Top and right side of a water purifier's cabinet, closing the space that holds the mains supply. Datum: x from the cabinet's centre, y back from its front, z from the bench.

- The front cover ends at y 130. There the cabinet is 320 mm wide, upright from z 5 to 268, then bows in (radius 1650) to a 7 degree lean at z 469, and its top is at z 552.
- On the left a separate door ends at z 469; a glued-in bracket holds the edge above it.
- The rear panel, at y 478, should sit slightly sheltered.
- M4 threads in the steel chassis on the right, at y 180 and 430, z 22 and 481.
- A safety switch at x 115, y 470 must be held down by a surface at z 549.
- It comes off only with a tool, must resist fire, and meets 70% ethanol and temperature swings of 30 K.
- Yearly need: 500.

The outline is the same at every depth, so one sheet bent in one direction can make the top, the right side and the short left edge. I use 3 mm flame-retardant ABS (V0), cut on a router and bent hot; a laser would drive toxic, corrosive fumes out of this sheet. At 500 a year that avoids a large moulding tool.

The sheet is 359 mm deep, from y 131 to 490. That leaves a 1 mm seam in front and lets the cover stand 12 mm past the rear panel. The left edge stops 1.5 mm above the door. The upper corners have a 7 mm outside radius. The top's underside lies at 552 - 3 = 549 mm, where it holds the safety switch down.

Four 5.5 mm holes take the M4 screws. Over the 459 mm between the lower and upper pair ABS moves about 459 x 0.00008 x 30 = 1.1 mm against steel. Each hole gives 0.75 mm each way, 1.5 mm between two, so the sheet can creep under large washers without buckling.

The part in CadQuery (millimetres):

```python
"""Body cover."""

from math import cos, radians, sin
import cadquery as cq

HALF, DEPTH, SKIRT, TOP, EDGE_R = 160, 490, 5, 552, 7
BOW_R, LEAN, SEAM_Y, SEAM_Z, SEAM = 1650, 7, 130, 469, 1
KNEE_Z = SEAM_Z - BOW_R * sin(radians(LEAN))
WALL = 3
COVER_HOLE = 5.5
BASE_Z = 10
FIX_Y, LOW_FIX_Z, HIGH_FIX = (180, 430), BASE_Z + 12, 12


def on_side(angle, inset=0, further=0):
    """The place (x, z) on the right side's bow at that angle, or further up its tangent."""
    c, s = cos(radians(angle)), sin(radians(angle))
    r = BOW_R - inset
    return HALF - BOW_R + r * c - further * s, KNEE_Z + r * s + further * c


def top_corner(inset=0):
    """Where the leaning side meets the top, before rounding."""
    rise = TOP - inset - on_side(LEAN, inset)[1]
    return on_side(LEAN, inset, rise / cos(radians(LEAN)))


def to_left(point):
    """The same place on the left side."""
    return -point[0], point[1]


def make_body_cover():
    """Top and right side, bent from one sheet; on the left it comes down to the door."""
    end = 1.5 * SEAM / cos(radians(LEAN))
    cover = (
        cq.Workplane("XZ", origin=(0, DEPTH, 0))
        .moveTo(HALF, SKIRT)
        .lineTo(HALF, KNEE_Z)
        .threePointArc(on_side(LEAN / 2), on_side(LEAN))
        .lineTo(*top_corner())
        .lineTo(*to_left(top_corner()))
        .lineTo(*to_left(on_side(LEAN, 0, end)))
        .lineTo(*to_left(on_side(LEAN, WALL, end)))
        .lineTo(*to_left(top_corner(WALL)))
        .lineTo(*top_corner(WALL))
        .lineTo(*on_side(LEAN, WALL))
        .threePointArc(on_side(LEAN / 2, WALL), (HALF - WALL, KNEE_Z))
        .lineTo(HALF - WALL, SKIRT)
        .close()
        .extrude(DEPTH - SEAM_Y - SEAM)
    )
    cover = cover.faces(">Z").edges("|Y").fillet(EDGE_R)
    cover = (
        cover.edges("|Y")
        .filter(lambda e: abs(e.Center().z - (TOP - WALL)) < 0.01)
        .fillet(EDGE_R - WALL)
    )

    for (x, z), angle in (((HALF, LOW_FIX_Z), 0), (on_side(LEAN, 0, HIGH_FIX), LEAN)):
        out = (cos(radians(angle)), 0, sin(radians(angle)))
        screws = (
            cq.Workplane(cq.Plane(origin=(x, 0, z), xDir=(0, 1, 0), normal=out))
            .pushPoints([(y, 0) for y in FIX_Y])
            .circle(COVER_HOLE / 2)
            .extrude(-(WALL + 1))
        )
        cover = cover.cut(screws)
    return cover


result = make_body_cover()
```
